- Closes the round service opening on top of a robot arm's hub. Screws and a cable clip lie below it.
- Opening: 126 mm across, in a flat machined top.
- Four M4 threads, 9 mm deep, on a 136 mm circle at 45°, centred on the opening.
- A lifting eye stands 87 mm from the centre; its collar is 25 mm across.
- It must keep out weld spatter and grinding dust, and comes off for service. It carries no load beyond a hand leaning on it.
- 200 a year, at the lowest cost.

Steel stands up to spatter, and a flat disc needs no tool. It is laser cut from 2 mm S235, tumbled to take off the edges, and powder coated.

The diameter follows from its neighbours. The eye's collar begins 74.5 mm from the centre, so a 146 mm disc clears it by 1.5 mm. It laps the opening by 10 mm all round.

The 4.5 mm holes lie midway across that lap, with 2.75 mm of metal outside them and as much seat inside. Button-head screws hold it down. There is no gasket: the flat lap stops spatter and dust, and nothing here has to be watertight.

The part in OpenSCAD (millimetres):

```openscad
// Hub lid.

$fn = 192;

LID_D = 146;
LID_T = 2;
LID_PCD = 136;
CLEARANCE_M4 = 4.5;
eps = 0.01;

module circle_of(count, pcd, start = 0) {
    for (k = [0 : count - 1])
        rotate([0, 0, start + 360 * k / count])
            translate([pcd / 2, 0, 0])
                children();
}

difference() {
    cylinder(d = LID_D, h = LID_T);
    circle_of(4, LID_PCD, 45)
        translate([0, 0, -eps])
            cylinder(d = CLEARANCE_M4, h = LID_T + 2 * eps);
}
```
